This block hangs a steel arc on an exoskeleton's forearm bar and houses its length adjuster; 100 a year. From the elbow axis (x), the arm's axis outboard (y) and upward (z): the bar fills y 55 to 67 and z 11 to 42, and slides 40 mm. A nut behind it takes M5 screws at x 80.5 and 98, z 22. The bar's end ear, 6 mm thick, reaches y 93 above z 30, travels from x 102 to 148, and holds an M8 rod at y 85.5, z 36. A 35 × 8 mm thumb wheel on the rod moves the block. The arc's end, at z 5, is flat from y 70 to 82.5, with M6 threads at (107, 74.5) and (116.8, 80.5) and a 4 mm dowel at (98.5, 74.5). A belt ferrule, 13 × 12 × 8, lies on it at x 88.5, from y 71 to 83, and its belt leaves outboard. A guard screws on inboard with two M3 screws at x 92 and 118, z 47. Peak twist is 25 N m.

Bar, wheel, belt end and arc all meet here, and milling one piece of 6061 keeps their seats in line. The arc's single dowel places it but does not square it: in the 6.6 mm screw holes it can still turn by 0.3 / 19.3, or 0.9°. So the front faces of block and arc, both at x 131, must be held flush on a flat plate while the M6 screws are tightened. The bar runs in a channel with 0.1 mm play in height and depth, closed above and below, so the channel and not the screws guides it.

The thumb wheel sits in a slot 8.2 mm wide. Trapped there, it pushes the block along the fixed rod when turned. A 7 mm deep hollow round the slot gives the thumb access, and a pocket beside the channel lets the bar's ear travel.

The arc's flat end is narrow. Tipping on its outer edge, the 25 N m puts 25,000 × 8 / (8² + 2²) = about 3 kN on the inner M6 screw, well inside its preload. Both screws sit at the bottom of 41 mm counterbores, on 7 mm of metal. A pocket underneath holds the ferrule, and two M3 threads take the guard.

The part in build123d (millimetres):

```python
"""Clamp block, from the elbow axis and the arm's axis. Outboard is -y here, so the brief's y values appear with a minus sign."""

import math
from typing import NamedTuple
from build123d import *

CUT = Mode.SUBTRACT
UP, DOWN = (Align.CENTER, Align.CENTER, Align.MIN), (Align.CENTER, Align.CENTER, Align.MAX)
SHOULDER_Z = 875
UPPER_ARM = 280
FOREARM, FOREARM_LEAST, FOREARM_MOST = 272, 255, 295
J4_FACE = -65
SHOULDER = Pos(0, 0, SHOULDER_Z)
ELBOW = SHOULDER * Pos(UPPER_ARM, 0, 0)
RECESS = 2  # depth of the pilot on a reducer's output


def on_y(y):
    """Sketch (x, z); extrudes toward -y."""
    return Plane.XZ.offset(-y)


def on_z(z):
    """Sketch (x, y); extrudes toward +z."""
    return Plane.XY.offset(z)


def bend_ends(before, corner, after, radius):
    """Start, middle and end of the arc that rounds a corner."""
    a, b = (before - corner).normalized(), (after - corner).normalized()
    half = math.radians(a.get_angle(b)) / 2
    return corner + a * (radius / math.tan(half)), corner + (a + b).normalized() * (radius / math.sin(half) - radius), corner + b * (radius / math.tan(half))


def rounded_wire(points):
    """A closed outline through (u, v) or (u, v, corner radius)."""
    at = [Vector(*p[:2]) for p in points]
    turns = [bend_ends(at[k - 1], at[k], at[(k + 1) % len(at)], p[2]) if len(p) > 2 and p[2] else (at[k],) for k, p in enumerate(points)]
    edges = []
    for turn, following in zip(turns, turns[1:] + turns[:1]):
        if len(turn) == 3:
            edges.append(Edge.make_three_point_arc(*turn))
        if (following[0] - turn[-1]).length > 1e-6:
            edges.append(Edge.make_line(turn[-1], following[0]))
    return Wire(edges)


def outline(points, mode=Mode.ADD):
    area = sum(p[0] * q[1] - q[0] * p[1] for p, q in zip(points, points[1:] + points[:1]))
    add(Face(rounded_wire(points if area > 0 else points[::-1])), mode=mode)


def span(u, v, radius=0.0, mode=Mode.ADD):
    """A rectangle between two pairs of limits."""
    outline([(u[0], v[0], radius), (u[1], v[0], radius), (u[1], v[1], radius), (u[0], v[1], radius)], mode)


def about(width, middle=0.0):
    return (middle - width / 2, middle + width / 2)


def slot(a, b, width, mode=Mode.ADD):
    with Locations(((a[0] + b[0]) / 2, (a[1] + b[1]) / 2)):
        SlotCenterToCenter(math.dist(a, b), width, rotation=math.degrees(math.atan2(b[1] - a[1], b[0] - a[0])), mode=mode)


def block(x, y, z, mode=Mode.ADD):
    with Locations((sum(x) / 2, sum(y) / 2, sum(z) / 2)):
        Box(abs(x[1] - x[0]), abs(y[1] - y[0]), abs(z[1] - z[0]), mode=mode)


def facing(way, level, points=((0, 0),)):
    """Places on the plane at that level, with their z along way ("+x", "-y", ...); points give the other two coordinates."""
    k = "xyz".index(way[1])
    normal = [(1 if way[0] == "+" else -1) * (i == k) for i in range(3)]
    return tuple(Plane((*p[:k], level, *p[k:]), x_dir=(0, 1, 0) if k == 0 else (1, 0, 0), z_dir=normal).location for p in points)


def rounds(axis, d, limits, points=((0, 0),), mode=Mode.ADD):
    """Cylinders along an axis between two limits."""
    with Locations(*facing("+" + axis, min(limits), points)):
        Cylinder(d / 2, abs(limits[1] - limits[0]), align=UP, mode=mode)


PITCH = {3: 0.5, 4: 0.7, 5: 0.8, 6: 1.0, 8: 1.25, 10: 1.5, 12: 1.75}
CLEARANCE = {3: 3.4, 4: 4.5, 5: 5.5, 6: 6.6, 8: 9, 12: 13.5}
COUNTERBORE = {3: 6.5, 4: 8, 5: 9.5, 6: 11, 8: 14}
TAP_DRILL = {3: 2.5, 4: 3.3, 5: 4.2, 6: 5, 8: 6.8, 10: 8.5, 12: 10.2}
SUNK_HEAD = 2.24  # times the thread
CAP = "ISO4762"
BUTTON = "ISO7380"
SUNK = "ISO10642"
DOWEL = "ISO2338"


class Screws(NamedTuple):
    """Like fasteners: each seat is the middle of the bearing face, with the shank along its -z; the thread starts at grip."""

    kind: str
    d: float
    length: float
    grip: float
    frame: Location
    seats: tuple
    sink: float = 0  # depth of the counterbore

    def seen_from(self, frame=None):
        return [s if frame is None else frame.inverse() * self.frame * s for s in self.seats]


def cleared(screws, frame=None, head=True):
    """Clearance holes, with the counterbore or countersink if the head lies in this piece."""
    for place in screws.seen_from(frame):
        with Locations(place):
            Cylinder(CLEARANCE[screws.d] / 2, screws.grip, align=DOWN, mode=CUT)
            if head and screws.sink:
                Cylinder(COUNTERBORE[screws.d] / 2, screws.sink, align=UP, mode=CUT)
            if head and screws.kind == SUNK:
                Cone(screws.d / 2, SUNK_HEAD * screws.d / 2, (SUNK_HEAD - 1) * screws.d / 2, align=DOWN, mode=CUT)


def threaded(places, d, depth, through=False):
    """Tapped holes down each place's -z; a blind one is drilled two pitches deeper."""
    with Locations(*places):
        Cylinder(d / 2, depth, align=DOWN, mode=CUT)
        if not through:
            Cylinder(TAP_DRILL[d] / 2, depth + 2 * PITCH[d], align=DOWN, mode=CUT)


def thread_depth(screws):
    return screws.length - screws.grip + 2 * PITCH[screws.d]


def tapped(screws, frame=None, through=0.0):
    threaded([p * Pos(0, 0, -screws.grip) for p in screws.seen_from(frame)], screws.d, through or thread_depth(screws), bool(through))


def reamed(dowels, frame=None, beyond=2.0, under=0.0):
    """Dowel holes; a dowel stands on its seat, along +z."""
    with Locations(*(p * Pos(0, 0, -beyond) for p in dowels.seen_from(frame))):
        Cylinder((dowels.d - under) / 2, dowels.length + 2 * beyond, align=UP, mode=CUT)


class Rail(NamedTuple):
    """An open ring about x, with a groove in each face and one in its rim; beside that, toothed belts lie on the rim, their smooth backs outward."""

    x: tuple
    inside: float
    rim: float
    track: float  # radius on which the side followers stand
    top: float  # the ring ends at this height
    hook: float  # its ends' inner edges are this far from the middle
    screw: float  # the screws of its stops this far
    anchor: float  # and the belts' ferrules this far
    belts: tuple  # their middles
    hard: float  # it is case-hardened up to this height; its ends stay soft for their threads
    nose: tuple  # of its stops: from, to, length
    heel: float = 0  # they reach this far over the carriage block, and land on it once the rubber has given

    @property
    def middle(self):
        return sum(self.x) / 2

    @property
    def cheeks(self):
        return (self.x[0] - RAIL_GAP, self.x[1] + RAIL_GAP)


RAIL_GAP = 0.5
FORE_RAIL = Rail((81, 131), 70, 89.5, 79.5, 5, 69.8, 74.5, 83, (88.5,), -13, (85, 91, 3))
ARC_BELT_THICK = 1.9
FERRULE, FERRULE_PLAY = (13, 12, 8), 0.3  # crimped on each end of a belt
BAR_Z = (11, 42)
BAR_END = FORE_RAIL.x[1]
BAR_Y = (J4_FACE - RECESS, -55)
CLAMP_X, CLAMP_TOP, CLAMP_LEAN, BAR_PLAY = (76, BAR_END), 53, (20, 6), 0.1  # lean: from that height, by that much
CLAMP_FRONT = -107.5
NUT_AT = [(80.5, 22), (98, 22)]
FORE_TRAVEL = (FOREARM_LEAST - FOREARM, FOREARM_MOST - FOREARM)
WHEEL_X, WHEEL_D = (85, 93), 35  # a thumb wheel on a fixed M8 rod sets the length, and locks itself
SPINDLE_AT = (-85.5, 36)
EAR = (6, -93, 30)
WHEEL_SLOT = (*((sum(WHEEL_X) / 2, SPINDLE_AT[0] + s * (WHEEL_D / 2 - 2.2)) for s in (1, -1)), WHEEL_X[1] - WHEEL_X[0] + 0.2)
SHIELD_THICK = 2
NUT_SCREWS = Screws(BUTTON, 5, 50, BAR_Y[0] - BAR_PLAY - CLAMP_FRONT, ELBOW, facing("-y", CLAMP_FRONT, NUT_AT))
CLAMP_SCREWS = Screws(CAP, 6, 20, 7, ELBOW, facing("+z", FORE_RAIL.top + 7, [(107, -74.5), (116.8, -80.5)]), CLAMP_TOP - FORE_RAIL.top - 7)
CLAMP_DOWEL = Screws(DOWEL, 4, 12, 0, ELBOW, facing("+z", FORE_RAIL.top - 6, [(98.5, -74.5)]))
SHIELD_SCREWS = Screws(SUNK, 3, 8, SHIELD_THICK, ELBOW, facing("+y", BAR_Y[1] + SHIELD_THICK, [(x, 47) for x in (92, 118)]))

(rear, front), (knee, lean), (thick, reach, ear_low), (y, z) = CLAMP_X, CLAMP_LEAN, EAR, SPINDLE_AT
with BuildPart() as clamp:
    with BuildSketch(on_y(BAR_Y[1])):
        outline([(rear, FORE_RAIL.top), (front, FORE_RAIL.top), (front, CLAMP_TOP, 9), (rear + lean, CLAMP_TOP), (rear, knee)])
    extrude(amount=BAR_Y[1] - CLAMP_FRONT)
    block((0, 200), (BAR_Y[0] - BAR_PLAY, BAR_Y[1]), (BAR_Z[0], BAR_Z[1] + BAR_PLAY), CUT)
    with BuildSketch(on_y(BAR_Y[0])):  # the bar's ear runs in this pocket
        span((BAR_END - thick - FORE_TRAVEL[1] - 4.5, 200), (ear_low - 0.5, BAR_Z[1] + BAR_PLAY), 4.2)
    extrude(amount=BAR_Y[0] - reach + 0.5, mode=CUT)
    with BuildSketch(on_z(CLAMP_TOP)):  # room for the thumb
        span((rear + lean + 1, WHEEL_X[1] + 14), (y - WHEEL_D / 2 - 2, BAR_Y[0] + 2), 5)
    extrude(amount=-7, mode=CUT)
    with BuildSketch(on_z(CLAMP_TOP)):
        slot(*WHEEL_SLOT)
    extrude(amount=z - WHEEL_D / 2 - 0.5 - CLAMP_TOP, mode=CUT)
    rounds("x", 8.5, (rear, WHEEL_X[1] + 8), [SPINDLE_AT], CUT)
    with BuildSketch(on_z(FORE_RAIL.top)):  # holds the belt's fixed end
        span(about(FERRULE[0] + 2 * FERRULE_PLAY, FORE_RAIL.belts[0]), (-FORE_RAIL.anchor, FERRULE[1] + FERRULE_PLAY - FORE_RAIL.anchor), 2.2)
    extrude(amount=FERRULE[2] + FERRULE_PLAY, mode=CUT)
    block(about(FERRULE[0] + 2 * FERRULE_PLAY, FORE_RAIL.belts[0]), (CLAMP_FRONT, FERRULE[1] / 2 - FORE_RAIL.anchor), (0, FORE_RAIL.top + ARC_BELT_THICK + FERRULE_PLAY), CUT)
    cleared(NUT_SCREWS)
    cleared(CLAMP_SCREWS)
    tapped(SHIELD_SCREWS)
    reamed(CLAMP_DOWEL)

result = clamp.part
```
